- Drives the forearm roll of a robot: sits on a servo motor's shaft and turns a larger gear.
- Datum: the motor's flange face, z along the shaft.
- Shaft: 24 across, shoulder at z 6, end at z 55, with an M6 thread in the end and a key 8 wide that needs 3.3 in the bore.
- Mating gear: module 2, 83 teeth, 20° pressure angle, teeth from z 33 to 51, axis 112 away. Its teeth are thinned by 0.06.
- Torque 14.3 N m, 43 at peak, both ways; up to 3000 rpm, in grease.
- The motor goes in with this piece on it, through a passage 70 across.
- Needed: 200 a year. Positioning suffers from play, so the mesh must run evenly with about 0.1 of backlash.

Centre distance and module fix the teeth: 112 − 83 = 29. The tip is then 62 across, 4 clear of the passage all round. At peak the tooth force is 43 N m / 0.029 m = 1.5 kN, on 18 mm of common width.

The teeth run from z 27 to 56, so they overlap the mating gear by 6 and 5 and its axial position isn't critical. Behind them is a plain hub of 42. It lies under the root circle of 53, so the hob runs out freely.

I use 42CrMo4, turned and hobbed. Only the teeth are hardened, by induction. The body stays cool and keeps its shape, so the flanks need no grinding. The bore is ground afterwards. Each tooth is thinned by 0.06, which makes 0.12 of backlash with the mate.

The pinion ends 1 beyond the shaft, so a washer under the end screw clamps it against the shoulder. The keyway leaves 5.2 of wall in the hub, at its corners.

The model, in CadQuery:

```python
"""J4 pinion."""

import math
import cadquery as cq

SHAFT_D, SHAFT = 24, 55
KEY = (8, 3.3)
MOTOR_SHOULDER = 6
MODULE, PINION = 2, 29
BACKLASH = 0.06
HUB, TEETH_FROM = 42, 27


def flank_angle(module, teeth, r, backlash=BACKLASH):
    """Half the angle that an involute tooth takes up at radius r."""
    pitch, pressure = module * teeth / 2, math.radians(20)
    involute = lambda a: math.tan(a) - a
    return (math.pi * module - 2 * backlash) / (4 * pitch) + involute(pressure) - involute(math.acos(min(pitch * math.cos(pressure) / r, 1)))


def spur(module, teeth, z):
    """A spur gear's outline at height z, with a tooth on x."""
    root, tip = module * (teeth / 2 - 1.25), module * (teeth / 2 + 1)
    radii = [root + module * f for f in (0.4, 0.8, 1.25, 1.75, 2.25)]
    flank = [(r, flank_angle(module, teeth, r)) for r in radii]
    flank = [(root, flank[0][1] + 0.27 * module / root), (root + 0.1 * module, flank[0][1] + 0.1 * module / root), *flank]
    step = 2 * math.pi / teeth
    at = lambda r, a: (r * math.cos(a), r * math.sin(a))
    wire = cq.Workplane("XY", origin=(0, 0, z)).moveTo(*at(root, -flank[0][1]))
    for k in range(teeth):
        rising, falling = [at(r, k * step - a) for r, a in flank], [at(r, k * step + a) for r, a in flank[::-1]]
        wire = (
            wire.spline(rising[1:], includeCurrent=True)
            .threePointArc(at(tip, k * step), falling[0])
            .spline(falling[1:], includeCurrent=True)
            .threePointArc(at(root, (k + 0.5) * step), at(root, (k + 1) * step - flank[0][1]))
        )
    return wire.close()


end = SHAFT + 1
length = end - MOTOR_SHOULDER

hub = (
    cq.Workplane("XY", origin=(0, 0, MOTOR_SHOULDER))
    .circle(HUB / 2)
    .extrude(TEETH_FROM - MOTOR_SHOULDER)
    .faces("<Z")
    .edges()
    .chamfer(1)
)
teeth = spur(MODULE, PINION, TEETH_FROM).extrude(end - TEETH_FROM)
bore = cq.Workplane("XY", origin=(0, 0, MOTOR_SHOULDER)).circle(SHAFT_D / 2).extrude(length)

# The keyway is toward x
keyway = cq.Workplane("XY", origin=(0, 0, MOTOR_SHOULDER)).box(
    SHAFT_D / 2 + KEY[1], KEY[0], length, centered=(False, True, False)
)

# The bore gets its lead-ins before the keyway
gear = (
    hub.union(teeth)
    .cut(bore)
    .faces("<Z or >Z")
    .edges(cq.selectors.RadiusNthSelector(0))
    .chamfer(0.5)
    .cut(keyway)
)

result = gear
```
